Three joint blocks carry a welded load frame of box sections. Under each frame corner we need the part that a block's mounting pad bolts to. Datum: the pad's centre, x outward from the machine's middle.

Below: a pad of 625 x 660 mm, 56 mm thick. M20 x 90 screws come up through it at x ±200 and ±280, y ±298. Two 20 mm dowels at (-140, -130) and (110, 130) stand 22 mm out of it.

Above: a 12 mm corner plate. On that lie a cross beam from x = -795 to -495, and two chords whose inner edges pass x = 0 at y = ±325 and close in by 0.58 mm per mm of x. The corner plate ends at x = 549.

Two legs act here, each with up to 316 kN in a hard stop. The frame is welded before the pads go on. 120 a year.

Much of the pad lies under the open triangle between cross beam and chords, where the 12 mm corner plate alone would bend. So the seat bridges that gap. It is 1,120 mm long, from x = -725 under the cross beam to x = 395 under the chords, and 815 mm wide.

It is flame cut from 60 mm S355, which welds to the frame. The underside is ground flat for the pad, leaving 59.5 mm. Eight M20 threads, 38 mm deep, take the 34 mm that the screws reach and stay blind, so nothing opens into the corner plate.

Threads are cut after the frame is welded, in a jig. The two dowel holes, 25 mm deep, are reamed together with the pad, since the dowels carry shear without play. Four more M20 threads lie inboard of the pad. Edges are broken by 0.5 mm, and the plate is painted with the frame.

The model, in CadQuery:

```python
"""Seat plate."""

import cadquery as cq


def both(v):
    return -v, v


UPPER_R = 2220
EDGE_BREAK = 0.5  # all round the outline, on both faces
DOWEL_D = 20
PLATE_STOCK = 60
PAD_DOWELS = [(-140, -130), (110, 130)]
PAD_BOLTS = [(x, y) for x in (-280, -200, 200, 280) for y in both(298)]
SEAT_R, SEAT_L, SEAT_W, SEAT_T = 1495, 1120, 815, PLATE_STOCK - 0.5  # its underside is ground flat
SIDE_BOLTS = [(r - UPPER_R, s * y) for r, y in ((1855, 345), (1785, 310)) for s in both(1)]
BOLT_D, BOLT_PITCH, BOLT_DRILL = 20, 2.5, 17.5


def bores(spots, d, depth):
    """Round cutters that rise from the underside."""
    return cq.Workplane("XY").pushPoints(spots).circle(d / 2).extrude(depth)


result = (
    cq.Workplane("XY")
    .center(SEAT_R - UPPER_R + SEAT_L / 2, 0)
    .rect(SEAT_L, SEAT_W)
    .extrude(SEAT_T)
    .edges("|Z")
    .fillet(3)
    .faces("<Z or >Z")
    .edges()
    .chamfer(EDGE_BREAK)
)

# tapped holes: the drill runs two pitches deeper than the thread
for spots, depth in ((PAD_BOLTS, 38), (SIDE_BOLTS, 36)):
    result = result.cut(bores(spots, BOLT_DRILL, depth + 2 * BOLT_PITCH))
    result = result.cut(bores(spots, BOLT_D, depth))

# reamed dowel holes
result = result.cut(bores(PAD_DOWELS, DOWEL_D, 25))
```
